The touch screen of an indoor robot lies flush in its sloping plastic lid. Something has to hold the glass there and keep spilt drinks and cleaner out.
- Glass: 294 by 178 mm, corners 2 mm, 520 g with the display on its back.
- The display passes a window in the lid of 284.4 by 170.8 mm, corners 2 mm.
- The lid's ledge round the window is flat; its depth can be set to suit.
- When warm, the ABS lid grows up to 0.5 mm more than the glass at the corners.
- No fastener may show, and fingers press on the glass all day.
- 1,000 a year.

Screws can't hold bare glass, and a stiff glue would load it each time the lid warms up. Double-sided acrylic foam tape bonds, seals and gives, all in one layer.

I choose 0.5 mm. At the corners the foam then shears by its own thickness, which this kind of tape can follow; a thinner film would be strained more.

The tape is one closed frame, so no joint can leak. Outside it matches the glass and inside the window, which leaves a band 4.8 mm wide at the short sides and 3.6 mm at the long ones. That is about 3,750 mm². The screen's 5 N of weight loads it with little more than 1 kPa.

A steel-rule die cuts the frame in one stroke. The tool is cheap enough for 1,000 a year, and the fitter lays one piece instead of four strips.

The model, in OpenSCAD:

```openscad
// Screen tape.

$fn = 96;

screen = [294, 178, 1.2]; // cover glass
screen_body = [283, 169, 7]; // display on the glass's back
screen_play = [1.4, 1.8];
screen_window = [screen_body[0] + screen_play[0], screen_body[1] + screen_play[1]];
screen_tape = 0.5; // double-sided acrylic foam: it seals the glass, and takes up the lid's growth with heat
corner_r = 2;

module rounded_rectangle(size, r) {
    offset(r = r)
        square([size[0] - 2 * r, size[1] - 2 * r], center = true);
}

linear_extrude(height = screen_tape)
    difference() {
        rounded_rectangle(screen, corner_r);
        rounded_rectangle(screen_window, corner_r);
    }
```
